A small headlight sits low in the nose of a racing quadcopter. Its LED is soldered to an upright circuit board, and a moulded lens gathers the light. This part holds the lens in front of the LED and is the visible rim of the lamp.

- The lens has a round rim, 12 mm across and 1.6 mm thick at its edge. Behind the rim its body tapers from 9.8 mm.
- The rim's rear face must lie 8.6 mm ahead of the board, centred on the LED.
- The back bears on the flat face of the board, which the LED heats with up to 0.5 W.
- An arch in the canopy leaves 16 mm of diameter, and the nose ends 12 mm ahead of the board.
- It should survive grit and light knocks. 3,000 a year.

Every surface here is round about the light's axis, so the bezel is turned from aluminium bar in two set-ups. The metal rim stands up to grit better than a thin plastic one, and carries some heat forward from the board.

A 10 mm bore clears the lens's 9.8 mm body. At the front it opens into a seat 12.2 mm across and 2 mm deep, which centres the 12 mm rim with 0.1 mm all round for glue. The seat's floor lies 8.6 mm from the back, where the lens needs it. The front edge stands 0.4 mm proud of the lens's rim.

Outside it measures 14.5 mm, which leaves a 1.15 mm wall round the lens and a ring 2.25 mm wide at the back for gluing to the board. At 10.6 mm long it stays inside the nose. The front edges are chamfered by 0.5 mm outside and 0.3 mm inside, and it is anodised all over.

CAD program (CadQuery, mm):

```python
"""Lamp bezel."""

import cadquery as cq

BEZEL_D, BEZEL_L, BEZEL_BORE, LENS_SEAT = 14.5, 10.6, 10, (12.2, 2)

outer, seat, depth = BEZEL_D / 2, LENS_SEAT[0] / 2, BEZEL_L - LENS_SEAT[1]

# (radius, z) corners, revolved about z
bezel = (
    cq.Workplane("XZ")
    .polyline([
        (BEZEL_BORE / 2, 0),
        (outer, 0),
        (outer, BEZEL_L - 0.5),
        (outer - 0.5, BEZEL_L),
        (seat + 0.3, BEZEL_L),
        (seat, BEZEL_L - 0.3),
        (seat, depth),
        (BEZEL_BORE / 2, depth),
    ])
    .close()
    .revolve(360, (0, 0, 0), (0, 1, 0))
)

result = bezel
```
